The hand lever of a tile cutter carries the scoring wheel and the breaking foot below an overhead rail. 10,000 a year.

Datum: pivot axis, on the centreline; x forward, z up, mm.
- Pivot: 10 mm shoulder screw between carriage lugs 35.1 apart, with a spring washer needing 0.9 on each side. The lugs end at x −13. A cross web stands at x 15, and a floor at z −14 begins at x −8.
- Rail: 22 wide, top at z −22, underside at z −40. It must stop the lever at 5 degrees down and 19 up.
- Wheel: 22 x 2, on a bush 2.1 long for an M5 screw, centre at x −47, z −101.5.
- Foot: 6 mm pin at x −44, z −82, between cheeks 17 apart, with 0.7 per side for washers.
- Handle sleeve: socket 20.2 x 19.2, stretchable, 119 deep; mouth at x −279, z 46.5, rising rearward at 6 degrees.
- Load, on a 16 mm tile with the lever 17 degrees up: 1,500 N up at the foot pin, 320 N down at mid-sleeve.
- Wet slurry.

Everything below the rail must hang from a pivot above it, so the head is a frame round the rail, 40 mm wide, behind the carriage's lugs. Its window is 25 mm wide at the front. A bar across it lands on the rail at −5 degrees, and the toe's top corner meets the underside at 19.

I die-cast it in A380, parted on the middle plane, with a slide for the window. It is powder-coated before the bores and the 2.1 mm wheel slot are machined.

The arm is an I-section 21 mm wide with 3.5 mm flanges and a 5 mm web. At the sleeve's mouth it is 20 mm high: 320 N × 64 mm gives about 18 MPa. The 21 x 20 mm tail stretches the sleeve by 0.8 mm.

The hard place is the window's floor, where the toe's load spreads to the cheeks. Two haunches lead it there, and the corners have 2 mm radii. I estimate 120 MPa against a yield of 160, to be tested.

CAD program (CadQuery, mm):

```python
"""Lever."""

from math import cos, hypot, radians, sin, tan
import cadquery as cq

DRAFT, CORE_DRAFT = 1.5, 3  # die castings, outside and in pockets
RAIL_H = 18
RAIL_Z = 114
CARRIAGE_X = 70
CARRIAGE_DRAFT = 0.8
CARRIAGE_GAP = 17.3
PIVOT_X = 52
PIVOT_Z = 154
PIVOT_D = 10
PIVOT_BOSS = 19
PIVOT_GAP = 0.9
PIVOT_HALF = CARRIAGE_GAP + (CARRIAGE_X - PIVOT_X) * tan(radians(CARRIAGE_DRAFT)) - PIVOT_GAP
LEVER_UP, LEVER_DOWN = 19, -5  # lowered, it leaves 27 mm for the fingers between grip and rail
ARM_HALF, WEB_HALF, FLANGE, RECESS_END = 10.5, 2.5, 3.5, [(-48, 46, 4), (-44, 32, 8), (-50.5, 14, 3)]
HEAD_HALF, HEAD_RECESS, WINDOW_HALF, WINDOW_DRAFT = 20, 3.5, 12, 1
HEAD = [(-43, 32, 2), (-14.5, 20, 2), (-35, -34, 55), (-15, -71.5, 3), (-47, -61.5, 1.5), (-50, -58, 3), (-74, -50, 10)]
HEAD_POCKET = [(-41, 28, 2.5), (-20.5, 17, 3), (-39.5, -34.5, 50), (-24, -63.5, 3), (-68, -47, 6)]
HEAD_CORE = [(-40.5, 27, 1.5), (-21.5, 16.5, 1.5), (-23, 12.5, 1.5), (-46, 12.5, 1.5)]  # the pocket is deeper at its top
NOSE_POCKET = [(-3, 8.5, 1.5), (-24, 19), (-33, -8), (-8, -8, 1.5), (-10.5, 3, 8)]
ARCH_TOP = [(-158, 68, 200), (-102, 63.5, 230)]
NOSE = [(-43, 49, 12), (-37, 30, 3), (10, 6.5, 6), (10, -11.5, 4), (-32, -11.5, 3), (-54, 11.5, 3)]
ARCH_UNDER = [(-92, 24, 240), (-147, 35.5, 220)]
STOP_BAR_X, WINDOW_FRONT = -52, 14
WINDOW_ROOF = [(STOP_BAR_X, -12, 1.5), (-32, -11, 2), (-25, 8, 3), (-80, 10)]
WINDOW_R, FLOOR_GROOVE = 2, (3.2, 3)  # the corners of its floor; width and depth of a groove that cores the toe's root
EJECTOR_MARKS, EJECTOR_D = [(-174, 47), (-126, 48), (-76, 39)], 7
GRIP_AT, GRIP_ANGLE, TAIL_H, TAIL_L = (-279, 46.5), 6, 20, 115
PIN_AT, PIN_D, PIN_BOSS, PIN_HALF = (-44, -82), 6, 13, 7.8
WHEEL_AT = (-47, -101.5)
BUSH_BORE = 5.1
BUSH_L = 2.1
TOE_HALF = 4.4
SAW_D = 63
SAW_REACH = 12
TOE = [(-50, -58), (-54, -84, 20), (-54, -108.5, 6.5), (-39.5, -108.5, 6.5), (-27, -63)]
HAUNCH_SIDE = [(-51, -54.5), (-42, -74), (-33, -74), (-33, -54.5)]  # two haunches under the head carry the snap from the toe to the cheeks
HAUNCH = [(18, -55), (18, -63, 2), (TOE_HALF + 0.6, -67, 4), (TOE_HALF - 0.6, -73)]


def rounded(corners):
    """A polygon; a corner's third number is its radius."""
    points = [corner[:2] for corner in corners]
    clockwise = sum(a[0] * b[1] - a[1] * b[0] for a, b in zip(points, points[1:] + points[:1])) < 0
    if clockwise:
        points.reverse()
    shape = cq.Sketch().polygon([*points, points[0]])
    for x, y, *radius in corners:
        if any(radius):
            shape = shape.vertices(cq.selectors.NearestToPointSelector((x, y, 0))).fillet(radius[0]).reset()
    return shape


def mirrored(corners):
    """The corners of one half, and their mirror images."""
    return corners + [(-x, *rest) for x, *rest in reversed(corners)]


def prism(corners, amount, taper=0, edge=0, start=0):
    """A drafted extrusion towards -y, from y = start; edge rounds the rim of its far end."""
    block = cq.Workplane("XZ", origin=(0, start, 0)).placeSketch(rounded(corners)).extrude(amount, taper=taper)
    return block.faces("<Y").edges().fillet(edge) if edge else block


def pocket(corners, half, depth, edge=0):
    """A drafted pocket, sunk from y = -half towards the middle."""
    return prism(corners, depth, CORE_DRAFT, edge, start=half).mirror("XZ")


GRIP_PLACE = cq.Location((GRIP_AT[0], 0, GRIP_AT[1]), (0, 1, 0), GRIP_ANGLE)
SAW_AT = (WHEEL_AT[0], WHEEL_AT[1] + SAW_REACH - SAW_D / 2)


def on_tail(along, high, *radius):
    x, _, z = (GRIP_PLACE * cq.Location((along, 0, high))).toTuple()[0]
    return x, z, *radius


def lever_window(rear=-80):
    """The room for the rail. The toe's top corner meets the rail's underside when the lever is raised, and a bar lies on its top when it is lowered."""
    def rail_face(x, height, angle):
        return (RAIL_Z + height - PIVOT_Z + x * sin(radians(angle))) / cos(radians(angle))

    front, corner, lean = WINDOW_FRONT, TOE[0][0], tan(radians(WINDOW_DRAFT))
    floor, bar = rail_face(corner, 0, LEVER_UP), [(x, rail_face(x, RAIL_H, LEVER_DOWN), r) for x, r in [(front, 0), (STOP_BAR_X, 1.5)]]
    side_view = [*bar, *WINDOW_ROOF, (rear - 1, WINDOW_ROOF[-1][1]), (rear - 1, floor + (rear - corner) * lean), (front, floor + (front - corner) * lean)]
    wide, (groove_w, groove_deep) = WINDOW_HALF + (front - rear) * lean, FLOOR_GROOVE
    plan = [(front, -WINDOW_HALF), (front, WINDOW_HALF), (rear, wide), (rear, -wide)]

    # the groove has its nominal size at the toe's corner, and is larger by its draft at the rear
    grow = (corner - rear) * lean
    slope = (TOE_HALF + 1 - groove_w / 2) / (groove_deep + 12)
    spread = grow * hypot(1, slope)
    groove = mirrored([
        (groove_w / 2 + spread - slope * grow, floor - groove_deep - grow, WINDOW_R + grow),
        (TOE_HALF + 1 + spread, floor + 12),
    ])
    return (
        prism(side_view, 4 * HEAD_HALF, start=2 * HEAD_HALF)
        .intersect(cq.Workplane("XY").polyline(plan).close().extrude(PIVOT_Z, both=True))
        .faces("<Z").edges("<Y or >Y").fillet(WINDOW_R)
        .union(
            cq.Workplane("YZ", origin=(rear, 0, 0))
            .placeSketch(rounded(groove))
            .extrude(front - rear, taper=WINDOW_DRAFT)
        )
    )


def lever_haunch():
    front_view = cq.Workplane("YZ").placeSketch(rounded(mirrored(HAUNCH))).extrude(2 * PIN_AT[0])
    return prism(HAUNCH_SIDE, HEAD_HALF, DRAFT).intersect(front_view)


def lever_casting():
    end_top = on_tail(-TAIL_L, TAIL_H / 2)
    top = [end_top, on_tail(48, TAIL_H / 2, 90), *ARCH_TOP]
    under = [*ARCH_UNDER, on_tail(61, -TAIL_H / 2, 100), (end_top[0], end_top[1] - TAIL_H / cos(radians(GRIP_ANGLE)))]
    arch = top + NOSE + under
    recess = [(end_top[0] + FLANGE, end_top[1] - FLANGE, 4), *[(x, z - FLANGE, r) for x, z, r in top[1:]], *RECESS_END,
              *[(x, z + FLANGE, r) for x, z, r in under[:-1]], (end_top[0] + FLANGE, under[-1][1] + FLANGE, 4)]
    ejector_marks = (
        cq.Workplane("XZ", origin=(0, -WEB_HALF + 0.3, 0))
        .pushPoints(EJECTOR_MARKS)
        .circle(EJECTOR_D / 2)
        .extrude(0.6)
    )
    lever = (
        prism(arch, ARM_HALF, DRAFT, edge=1.2)
        .cut(pocket(recess, ARM_HALF, ARM_HALF - WEB_HALF, edge=2))
        .cut(pocket(NOSE_POCKET, ARM_HALF, ARM_HALF - WEB_HALF))
        .cut(ejector_marks)
        .union(prism(HEAD, HEAD_HALF, DRAFT, edge=1.2))
        .union(lever_haunch())
        .cut(pocket(HEAD_POCKET, HEAD_HALF, HEAD_RECESS, edge=2))
        .cut(pocket(HEAD_CORE, HEAD_HALF, HEAD_HALF - WEB_HALF))
        .union(prism(TOE, TOE_HALF, DRAFT))
    )
    for (x, z), boss, half, bore in [((0, 0), PIVOT_BOSS, PIVOT_HALF, PIVOT_D), (PIN_AT, PIN_BOSS, PIN_HALF, PIN_D)]:
        lean = half * tan(radians(DRAFT))
        at, out = cq.Vector(x, 0, z), cq.Vector(0, -1, 0)
        lever = lever.union(cq.Workplane(obj=cq.Solid.makeCone(boss / 2, boss / 2 - lean, half, at, out)))
        lever = lever.cut(cq.Workplane(obj=cq.Solid.makeCone(bore / 2 - 0.4 - lean, bore / 2 - 0.4, half, at, out)))  # cored, and reamed afterwards
    return lever.mirror("XZ", union=True).cut(lever_window())


lever = (
    lever_casting()
    .copyWorkplane(cq.Workplane("XZ", origin=(0, -HEAD_HALF, 0)))
    .pushPoints([(0, 0)]).hole(PIVOT_D)
    .pushPoints([PIN_AT]).hole(PIN_D)
    .pushPoints([WHEEL_AT]).hole(BUSH_BORE)
    .cut(cq.Workplane("XZ").center(*SAW_AT).circle(SAW_D / 2).extrude(BUSH_L / 2, both=True))
)

result = lever
```
